A spraying multirotor has a central frame of two side rails between a deck and a floor plate. This part joins the front end of a rail to the clamp that holds a rotor arm's spar.

Datum: centre of the rail's front end. x runs forward, turned 20° inboard from the rail; y points inboard.

- Rail: aluminium box, 40 mm wide, 180 high, 2 mm wall, its end cut 10° off square.
- Plates: 180 mm apart, fixed to this part by 4.8 mm rivets at x = 50, 130 and 210.
- Clamp ear: 20 mm thick, 175.8 high, entering from the front at 5° to x, towards +y as it goes in. Its vertical M10 bolt stands at x = 270.4, y = 4.4 and must also pass through this part.
- Spar: 150 mm diameter, its axis 90 mm beyond the bolt along the ear; do not touch it.
- Worst load: 5 kN upward at the bolt, in a hard landing.
- One piece should serve left and right; 24 a year.

The ear has to enter the part and be held above and below, so I want a hollow section as high as the rail. The rail's own stock, 40 × 180 × 2 mm in 6061, does it: the inside is 176 mm high and leaves 0.1 mm above and below the ear. That is true only at nominal size: extruded tube this high can be about 1 mm over or under, and the ear then jams or sits loose. Before the clamps are finished, the inside must be measured at each sawn front end and the ear milled to 0.2 mm less.

The landing load bends it most at the rail. 5,000 N × 270 mm over a section modulus of 34,300 mm³ gives 39 MPa, low enough for a welded joint.

The rear end is sawn at 10° to meet the rail's cut, so the two make the 20° turn. The front end is sawn at 5°, parallel to the spar, about 284 mm along the centre line. That leaves 1.5 mm to the spar's surface.

All holes go through both top and bottom: three of 4.9 mm for rivets and one of 11 mm for the bolt. Turned over, the same piece fits the other side. Saw and drill are all it needs.

CAD program (build123d, mm):

```python
"""Front horn."""

import math
from build123d import *

ARM_Z = 800
FRONT_AXIS = (1700, -1000, -15, 25)
REAR_AXIS = (1920, 1000, 20, -25)
SPAR_D = 150
FRONT_CLAMPS, REAR_INNER_CLAMP = (90, 290), 110  # along the spars
FRAME_H = 180
CLAMP_BOLT = 90
RAIL_X, RAIL_W, RAIL_WALL, RAIL_ENDS, BEAM_Y = 400, 40, 2, (-280, 220), (-250, 190)
HORN_TOES = {"Front horn": 20, "Rear horn": 15}
HORN_GAP = 1.5
BOX_RIVETS = {"Side rail": (-200, -100, 0, 100, 200), "Cross beam": (-183, -60, 60, 183), "Front horn": (50, 130, 210), "Rear horn": ()}
RIVET_HOLE = 4.9
CLEARANCE = {3: 3.4, 4: 4.5, 5: 5.5, 6: 6.6, 8: 9, 10: 11}  # ISO 273 medium
SIDES = (1, -1)


def outline(points, plane=Plane.XY):
    """Sketch of a closed polygon of (u, v) or (u, v, corner radius)."""
    with BuildSketch(plane) as sketch:
        with BuildLine():
            Polyline(*[p[:2] for p in points], close=True)
        make_face()
        for u, v, radius in [p for p in points if len(p) == 3]:
            fillet(sketch.vertices().sort_by_distance((u, v, 0))[0], radius)
    return sketch.sketch


def sin(angle):
    return math.sin(math.radians(angle))


def cos(angle):
    return math.cos(math.radians(angle))


def tan(angle):
    return math.tan(math.radians(angle))


def point(place, x=0, y=0, z=0):
    return (place * Pos(x, y, z)).position


FLIP = Rot(180, 0, 0)
ARM_AXES = [(-1, FRONT_AXIS), (1, FRONT_AXIS), (1, REAR_AXIS), (-1, REAR_AXIS)]
HEADINGS = [axis[2] if side > 0 else 180 - axis[2] for side, axis in ARM_AXES]
SPARS = [Location((0, axis[1] - axis[0] * tan(axis[2]), ARM_Z), heading) * Rot(90 - 90 * side, 0, 0) for (side, axis), heading in zip(ARM_AXES, HEADINGS)]  # y aft
GEAR_BOLT_X = point(SPARS[1], FRONT_CLAMPS[1], CLAMP_BOLT).X
REAR_CLAMPS = (REAR_INNER_CLAMP, (GEAR_BOLT_X + CLAMP_BOLT * sin(REAR_AXIS[2])) / cos(REAR_AXIS[2]))
CLAMPS = [spar * Pos(s, 0, 0) for spar, stations in zip(SPARS, (FRONT_CLAMPS, FRONT_CLAMPS, REAR_CLAMPS, REAR_CLAMPS)) for s in stations]
RAIL_HALF = (RAIL_ENDS[1] - RAIL_ENDS[0]) / 2
RAILS = [Location((side * RAIL_X, sum(RAIL_ENDS) / 2, ARM_Z), 90) * turn for side, turn in zip(SIDES, (Pos(), FLIP))]  # y inboard
LADDER = {"Side rail": RAILS, "Cross beam": [Pos(0, y, ARM_Z) for y in BEAM_Y],
          **{name: [rail * Rot(0, end, 0) * Location((RAIL_HALF, 0, 0), toe) for rail in RAILS] for (name, toe), end in zip(HORN_TOES.items(), (180, 0))}}
HORN_BOLTS = {"Front horn": CLAMPS[3] * Pos(0, CLAMP_BOLT), "Rear horn": CLAMPS[5] * Pos(0, -CLAMP_BOLT)}


def box_cuts(name):
    """Where the saw cuts a member of the ladder (x, mitre at each end), and its holes (x, y, d)."""
    holes = [(s, 0, RIVET_HOLE) for s in BOX_RIVETS[name]]
    if name == "Cross beam":
        return (RAIL_W / 2 - RAIL_X, 0), (RAIL_X - RAIL_W / 2, 0), holes
    if name == "Side rail":
        return (-RAIL_HALF, HORN_TOES["Front horn"] / 2), (RAIL_HALF, -HORN_TOES["Rear horn"] / 2), holes
    bolt = (LADDER[name][0].inverse() * HORN_BOLTS[name]).position
    skew = HORN_TOES[name] - abs((FRONT_AXIS if name == "Front horn" else REAR_AXIS)[2])
    mouth = bolt.X + (CLAMP_BOLT - SPAR_D / 2 - HORN_GAP) / cos(skew) - bolt.Y * tan(skew)
    return (0, HORN_TOES[name] / 2), (mouth, skew), [*holes, (bolt.X, bolt.Y, CLEARANCE[10])]


name = "Front horn"

(start, first), (end, last), holes = box_cuts(name)
plan = [(x + y * tan(mitre), y) for x, mitre, side in ((start, first, 1), (end, last, -1)) for y in (side * RAIL_W / 2, -side * RAIL_W / 2)]
with BuildPart() as box:
    extrude(outline(plan), FRAME_H / 2, both=True)
    Box(4 * RAIL_X, RAIL_W - 2 * RAIL_WALL, FRAME_H - 2 * RAIL_WALL, mode=Mode.SUBTRACT)
    for x, y, d in holes:
        with Locations((x, y)):
            Hole(d / 2)

result = box.part
```
